In a robot's track, this part holds two rollers on the belt and rocks on the end of a sprung lever. Positions are x along the track and z up from the rocking pin.

- Rollers: 18 mm in diameter, 37 mm wide with their shims, at x ±30, z −2.15.
- All three pins are 6 × 55 mm dowels. They must stay in by themselves and come out for service.
- The lever is 10 mm wide. Its heels lie at x ±9, z −4.5, and must stop the rocking at 10 degrees each way.
- The belt's guide rib passes below, its top at z −9.15.
- The frame sides are 74 mm apart, and the next carrier is 130 mm away.
- Load at the rocking pin: 250 N.
- Water and grit. 1,600 a year.

One block can hold all three pins parallel, so the carrier is milled from 6061-T6 strip, 90 × 60 × 15 mm. The strip has its lower corners bevelled by 7 mm before it is sawn. The underside lies 8 mm below the rocking pin and clears the guide rib by 1.15 mm.

Two windows of 22 × 37.2 mm take the rollers and leave 11.4 mm of wall on each side for their pins. A pocket 10.4 mm wide takes the lever. Its floor lies 6 mm below the pin, where a heel arrives at 10 degrees: 9 sin 10° + 4.5 cos 10° = 6 mm. So the stop needs no extra piece.

The pin holes are reamed from one side and end blind. M3 set screws from above lock the dowels, and 2.5 mm holes at the far side let a punch drive them out.

The model, in build123d:

```python
"""Roller carrier. Its underside is z = 0, so the rocking pin lies at z = 8."""

from math import radians, sin, tan
from build123d import *

X, Y, Z = Vector(1, 0, 0), Vector(0, 1, 0), Vector(0, 0, 1)
PITCH = {3: 0.5, 4: 0.7, 5: 0.8, 6: 1, 8: 1.25, 10: 1.5}  # ISO 261 coarse


def frame(at, z, x=None):
    """A place whose Z points along z."""
    z = Vector(z)
    return Location(Plane(Vector(at), x_dir=x or (X if abs(z.X) < 1e-6 else Y), z_dir=z))


def plain(at, along, d, depth, **more):
    return dict(at=tuple(Vector(at)), along=tuple(Vector(along)), d=d, depth=depth, **more)


def tapped(at, along, m, depth, blind=True, pitch=None):
    """A thread of that depth; a blind hole is drilled three pitches deeper."""
    lead = pitch or PITCH[m]
    return plain(at, along, round(m - lead + 0.01, 1), depth + 3 * lead * blind, tap=m, tap_depth=depth, pitch=lead, blind=blind)


def reamed(at, along, d, depth, blind=False):
    return plain(at, along, round(d - 0.2, 1) if d < 13 else d - 0.5, depth + 0.5 * blind, ream=d, ream_depth=depth, blind=blind)


AXLE_Z = 56
SPROCKET_D = 90.3
TOOTH_H = 3
PIVOT_Z = 48
CRANK_T = 10
CRANK_EYE = Vector(-28.5, -23)
CARRIER_L = 90
CARRIER_W = 60
CARRIER_H = 15
CARRIER_Z = 17
CARRIER_NOSE = 7
CARRIER_FLOOR = 2
ROLLER_D, ROLLER_W, ROLLER_DX = 18, 36, 30
ROLLER_Z = AXLE_Z - SPROCKET_D / 2 + TOOTH_H + ROLLER_D / 2
CARRIER_PIN_Z = PIVOT_Z + CRANK_EYE.Y
ROLLER_SHIM = (8, 0.5)  # between each inner ring and the carrier
ROLLER_WINDOW, CRANK_POCKET = (ROLLER_D + 4, ROLLER_W + 2 * ROLLER_SHIM[1] + 0.2, 3.2), (2 * ROLLER_DX, CRANK_T + 0.4)
CARRIER_PINS = [(-ROLLER_DX, ROLLER_Z - CARRIER_Z), (0, CARRIER_PIN_Z - CARRIER_Z), (ROLLER_DX, ROLLER_Z - CARRIER_Z)]
LOCK_SCREW_Y = 22.5
CARRIER_DRILLING = [*[reamed((x, -CARRIER_W / 2, z), Y, 6, 56, True) for x, z in CARRIER_PINS],
                    *[plain((x, CARRIER_W / 2, z), -Y, 2.5, 4) for x, z in CARRIER_PINS],  # to knock the dowels out
                    *[tapped((x, LOCK_SCREW_Y, CARRIER_H), -Z, 3, CARRIER_H, False) for x, _ in CARRIER_PINS]]


def outline(points):
    """A face through corners (x, y), or (x, y, radius) where they are rounded."""
    corners, runs = [Vector(p[0], p[1]) for p in points], []
    for k, p in enumerate(points):
        at, radius = corners[k], p[2] if len(p) > 2 else 0
        back, on = (corners[k - 1] - at).normalized(), (corners[(k + 1) % len(points)] - at).normalized()
        half = radians(back.get_angle(on)) / 2
        reach = radius / tan(half)
        runs.append((at + back * reach, at + (back + on).normalized() * (radius / sin(half) - radius), at + on * reach) if radius else (at,))
    edges = []
    for run, following in zip(runs, runs[1:] + runs[:1]):
        if len(run) == 3:
            edges.append(Edge.make_three_point_arc(*run))
        if (run[-1] - following[0]).length > 1e-6:
            edges.append(Edge.make_line(run[-1], following[0]))
    face = Face(Wire(edges))
    return face if face.normal_at().Z > 0 else -face


def drill(holes):
    """Cuts holes with their threads, countersinks and drill points."""
    for hole in holes:
        r, depth = hole["d"] / 2, hole["depth"]
        wide, deep = hole.get("tap", hole.get("ream", hole["d"])) / 2, hole.get("tap_depth", hole.get("ream_depth", depth))
        mouth = hole.get("countersink", 2 * wide) / 2
        points = [(0, -0.5), (mouth, -0.5), *([(mouth, 0), (wide, mouth - wide)] if mouth > wide else []), (wide, deep)]
        points += [(r, deep), (r, depth)] if depth > deep else [(r, depth)] if r < wide and hole["blind"] else []
        points.append((0, depth + 0.6 * r * hole.get("blind", False)))
        place = frame(hole["at"], hole["along"]) if abs(hole["along"][1]) < 1e-6 or abs(hole["along"][0]) < 1e-6 else Location(Plane(hole["at"], z_dir=hole["along"]))
        add(Solid.revolve(Plane.XZ * outline(points), 360, Axis.Z).moved(place), mode=Mode.SUBTRACT)


def carrier_section():
    half = CARRIER_L / 2
    return [(-half + CARRIER_NOSE, 0), (half - CARRIER_NOSE, 0), (half, CARRIER_NOSE), (half, CARRIER_H), (-half, CARRIER_H), (-half, CARRIER_NOSE)]


with BuildPart() as piece:
    extrude(Plane.XZ * outline(carrier_section()), amount=CARRIER_W / 2, both=True)
    with BuildSketch():
        with Locations((-ROLLER_DX, 0), (ROLLER_DX, 0)):
            RectangleRounded(*ROLLER_WINDOW)
    extrude(amount=CARRIER_H, mode=Mode.SUBTRACT)
    with BuildSketch(Plane.XY.offset(CARRIER_FLOOR)):
        Rectangle(*CRANK_POCKET)
    extrude(amount=CARRIER_H, mode=Mode.SUBTRACT)
    drill(CARRIER_DRILLING)

result = piece.part
```
